A pump weighing 13 N hangs from two M5 screws in a panel that leans 21.5° over it, and this part joins the two in the damp air above a sump; it must also bear a 30 N downward pull on the pump's axis and let the pump lift off with the screws left in. With the shaft's axis and the underside of the joint below the motor as datums, the panel screws are 43 mm behind and 111 mm up, 76 mm apart, while two M4 screws clamp this part to the motor 17.75 mm behind the axis and 30.7 mm to either side. The motor fills a radius of 44 mm, and of 51.5 mm at four lugs 45° off its front, up to a height of 70.5 mm, its lead climbs behind it, and 50,000 brackets are needed a year.

Sheet metal suits a flat foot, an upright back and two leaning ears, and at this volume it is blanked, formed and pierced in dies. Stainless 304 needs no coating over the sump. The back stands 54 mm behind the axis, which leaves 10 mm for the lead, and the ears lean in only above the motor. Between its two toes the foot is cut back.

Each ear has a keyhole: a 10.5 mm eye for the screw's head and a 6.5 mm slot above it. The eye leaves 14 mm of metal in each ear, so 43 N at 45 mm gives 43 × 45 / (2 × 14 × 1.5²/6) = 184 MPa in the 1.5 mm sheet. That is close to 304's yield of about 205 MPa. A dart pressed across each bend, running on past the eye's centre, stiffens this place; a load test must show whether it is enough.

The model, in CadQuery:

```python
"""Bracket."""

from math import cos, radians, sin, tan
import cadquery as cq

M4_CLEAR = 4.5
DRAFT = 1
BODY_SCREW_R = 35.5
SHEET, BEND_R, BACK_X = 1.5, 2, -54
FOOT_W, FOOT_STRAIGHT, FOOT_END_R, FOOT_CUT_R = 39, 16, 5, 22  # half width
WAIST_W, WAIST_Z, FORK_W, FORK_Z = 38, 37, 6, 55.5
EAR_Z, EAR_ANGLE, EAR_L, EAR_IN, EAR_OUT, SHOULDER_L = 80, 21.5, 40.5, 21.5, 46, 6.5  # the shoulders between the ears lean with them
CORNER_R = 3
KEY_Y, KEY_EYE, KEY_SLOT, KEY_FROM, KEY_TO = 38, 10.5, 6.5, 24.5, 32  # keyholes for M5 screws
DART_Y, DART_R, DART_BELOW, DART_ABOVE = 23, 8, 7, 31


def slope(height, angle=DRAFT):
    return height * tan(radians(angle))


def polar(r, angle):
    return r * cos(radians(angle)), r * sin(radians(angle))


def outline(*corners):
    """A flat shape through corners (u, v), or (u, v, radius) where it is rounded."""
    shape = cq.Sketch().face(cq.Wire.makePolygon([cq.Vector(*c[:2]) for c in corners], close=True))
    for u, v, *radius in corners:
        if radius:
            shape = shape.vertices(cq.NearestToPointSelector((u, v, 0))).fillet(radius[0]).reset()
    return shape


EAR = cq.Plane((BACK_X, 0, EAR_Z), xDir=(0, 1, 0), normal=(cos(radians(EAR_ANGLE)), 0, -sin(radians(EAR_ANGLE))))


def behind_bracket(depth, reach=70):
    """All that lies behind the bracket's inner face, set back by depth: foot, back, ears and darts."""
    x, knee = BACK_X - depth, EAR_Z + slope(depth, EAR_ANGLE / 2)
    low, high = cq.Vector(BACK_X, 0, EAR_Z - DART_BELOW), EAR.toWorldCoords((0, DART_ABOVE))
    crest = cq.Plane(low, xDir=(0, 1, 0), normal=high - low)
    side = outline((10, SHEET - depth), (x, SHEET - depth, BEND_R + depth), (x, knee, 2 * BEND_R + depth),
                   (x + slope(55, EAR_ANGLE), knee + 55), (-90, knee + 55), (-90, -30), (10, -30))
    darts = (
        cq.Workplane(crest)
        .workplane(offset=-3)
        .pushPoints([(DART_Y, DART_R), (-DART_Y, DART_R)])
        .circle(DART_R - depth)
        .extrude((high - low).Length + 6)
    )
    return cq.Workplane("XZ", origin=(0, reach, 0)).placeSketch(side).extrude(2 * reach).union(darts)


tip, shoulder = (EAR.toWorldCoords((0, s)).z for s in (EAR_L, SHOULDER_L))
prong = [(FOOT_W, -1), (FOOT_W, 5), (WAIST_W, WAIST_Z, 20), (EAR_OUT, EAR_Z - 4, 20), (EAR_OUT, tip, CORNER_R), (EAR_IN, tip, CORNER_R),
         (EAR_IN, shoulder, CORNER_R + 1), (FORK_W, shoulder, CORNER_R), (FORK_W, FORK_Z, FORK_W - 0.5)]
x, y = polar(BODY_SCREW_R, 120)
toe = [(BACK_X + FOOT_STRAIGHT, EAR_OUT), (BACK_X + FOOT_STRAIGHT, FOOT_W), (x + FOOT_END_R, y + FOOT_END_R, FOOT_END_R),
       (x + FOOT_END_R, FOOT_CUT_R, CORNER_R), (-FOOT_CUT_R - CORNER_R, FOOT_CUT_R / 2, 10)]

front = outline(*prong, *[(-c[0], *c[1:]) for c in reversed(prong)])
scrap = outline((EAR_OUT, -EAR_OUT), (EAR_OUT, EAR_OUT), *toe, *[(c[0], -c[1], *c[2:]) for c in reversed(toe)])
keyholes = (
    cq.Workplane(EAR)
    .workplane(offset=-2 * SHEET)
    .pushPoints([(side, KEY_FROM) for side in (-KEY_Y, KEY_Y)])
    .circle(KEY_EYE / 2)
    .extrude(4 * SHEET)
    .pushPoints([(side, (KEY_FROM + KEY_TO) / 2) for side in (-KEY_Y, KEY_Y)])
    .slot2D(KEY_TO - KEY_FROM + KEY_SLOT, KEY_SLOT, 90)
    .extrude(4 * SHEET)
)

bracket = (
    behind_bracket(0)
    .cut(behind_bracket(SHEET))
    .intersect(cq.Workplane("YZ", origin=(-100, 0, 0)).placeSketch(front).extrude(200))
    .cut(cq.Workplane("XY", origin=(0, 0, -2 * SHEET)).placeSketch(scrap).extrude(4 * SHEET))
    .copyWorkplane(cq.Workplane("XY", origin=(0, 0, SHEET)))
    .pushPoints([(x, y), (x, -y)])
    .hole(M4_CLEAR, 2 * SHEET)
    .cut(keyholes)
)

result = bracket
```
